Twelve of these a year carry the wheels of a small rover, each hanging from a steering yoke down to the hub on the wheel's inner side. Take the axle as origin, and the face toward the wheel as zero depth. The yoke's seat is 85 mm above the axle and 40 mm wide, with M4 clearance holes at 15 mm either side of the middle, 5 mm deep from the face. The hub housing has a 60 mm flange, a 46 mm spigot 2 mm long and four M3 clearance holes on a 53 mm circle, at 45 degrees to the upright. Its 42 mm motor reaches 8 mm behind the face, and the motor's round socket, 10.4 mm across, sits 38.5 mm above the axle and is plugged from behind. The tyre runs about 6.5 mm in front of the face, centred 43 mm from it. A wheel carries up to 56 N, with 39 N sideways at the ground, 75 mm below the axle. A clip for the motor's lead is screwed on with M3, 56 mm up, on the left edge at two corners and the right edge at the others.

The side load rules here: 39 N acts 160 mm below the yoke, and the wheel's 56 N acts 48 mm from the strut's middle. Together they make 8.9 N m at the top. Two arms of 10 x 10 mm see about 27 MPa, so 6061-T6 milled from plate to 10 mm thick is ample.

The fork leaves a gap between the arms for the motor's socket and its plug. Below, a 46 mm seat, 8.5 mm deep, centres the housing's spigot and swallows the motor's rear end, and a 1.5 mm skin closes it against stones. A groove 11 mm wide leads from the seat up to the fork's root for the motor's connection.

At the top, two M4 threads 10 mm deep take about 0.9 kN each from the moment, which a tightened screw's preload covers.

Both edges carry the M3 thread for the lead's clip, so one shape serves all four corners.

The part in FreeCAD (millimetres):

```python
"""Strut. The axle runs along Z through the origin, and Y is up. Z = 0 is the back; the face toward the wheel, the brief's zero depth, lies at Z = 10.
STRUT_S and CLIP_S count along the axle from the steering axis, 25 mm in front of that face, and YOKE_Z counts from the ground."""

import math
import FreeCAD as App
import Part
from FreeCAD import Vector

PITCH = {2: 0.4, 2.5: 0.45, 3: 0.5, 4: 0.7, 6: 1}
LARGE_R = 5.5
LEAD_IN = 0.4
YOKE_Z = 158
FORK_WIDTH = 40
YOKE_REBATE = 2
TYRE_D = 150
AXLE_Z = TYRE_D / 2
STRUT_S, STRUT_T, STRUT_DISC, STRUT_SKIN, STRUT_ARM = -35, 10, 60, 1.5, 10
STRUT_TOP = YOKE_Z + YOKE_REBATE - AXLE_Z
STRUT_SCREW_X = (FORK_WIDTH - STRUT_ARM) / 2
FORK_ROOT = 38.5
CLIP_HEIGHT = 56
CLIP_S = -28.5
CLIP_LAND = 5
HOUSING_D = 46
HOUSING_CIRCLE = 53
UP = Vector(0, 0, 1)
BOTH = (1, -1)


def bore(d, depth, at, way=UP):
    return Part.makeCylinder(d / 2, depth, at, -way)


def seat(d, depth, at, way=UP):
    """A bore with a lead-in."""
    return [bore(d, depth, at, way), Part.makeCone(d / 2 + LEAD_IN, d / 2, LEAD_IN, at, -way)]


def tapped(m, depth, at, way=UP, run_out=3):
    """A blind thread with the tap drill's run-out, in pitches, under it."""
    return [bore(m, depth, at, way), bore(m - PITCH[m], depth + run_out * PITCH[m], at, way)]


def bolt_circle(d, z):
    """Four places on the diagonals of a circle."""
    k = d / 2 * math.sqrt(0.5)
    return [Vector(i * k, j * k, z) for i in BOTH for j in BOTH]


def flipped(points):
    return [Vector(-p.x, p.y, p.z) for p in reversed(points)]


outer, inner, bend = FORK_WIDTH / 2, FORK_WIDTH / 2 - STRUT_ARM, STRUT_TOP - 13
neck = (13, math.sqrt((STRUT_DISC / 2) ** 2 - 13 ** 2))
half = [Vector(x, y, 0) for x, y in [neck, (outer, CLIP_HEIGHT - CLIP_LAND), (outer, STRUT_TOP), (inner, STRUT_TOP), (inner, bend), (LARGE_R, FORK_ROOT)]]
other = flipped(half)
root = Part.Arc(half[-1], Vector(0, FORK_ROOT - LARGE_R, 0), other[0]).toShape()
disc = Part.Arc(other[-1], Vector(0, -STRUT_DISC / 2, 0), half[0]).toShape()
side = Part.Wire([*Part.makePolygon(half).Edges, root, *Part.makePolygon(other).Edges, disc])
strut = Part.Face(side).extrude(Vector(0, 0, STRUT_T))

corners = [Vector(s * neck[0], neck[1], STRUT_T / 2) for s in BOTH]
strut = strut.makeFillet(LARGE_R, [e for e in strut.Edges if any(e.CenterOfMass.distanceToPoint(p) < 0.01 for p in corners)])

cuts = seat(HOUSING_D, STRUT_T - STRUT_SKIN, Vector(0, 0, STRUT_T))
cuts.append(Part.makeBox(2 * LARGE_R, FORK_ROOT, STRUT_T - STRUT_SKIN, Vector(-LARGE_R, 0, STRUT_SKIN)))  # the way for the motor's connection to its socket
cuts += [bore(3, STRUT_T, p) for p in bolt_circle(HOUSING_CIRCLE, STRUT_T)]
for s in BOTH:
    cuts += tapped(4, 10, Vector(s * STRUT_SCREW_X, STRUT_TOP, STRUT_T / 2), Vector(0, 1, 0))
for s in BOTH:  # the clip goes on either edge, so that one strut serves all four corners
    cuts += tapped(3, 6, Vector(s * outer, CLIP_HEIGHT, CLIP_S - STRUT_S), Vector(s, 0, 0))
for tool in cuts:
    strut = strut.cut(tool)

result = strut.removeSplitter()
Part.show(result)
```
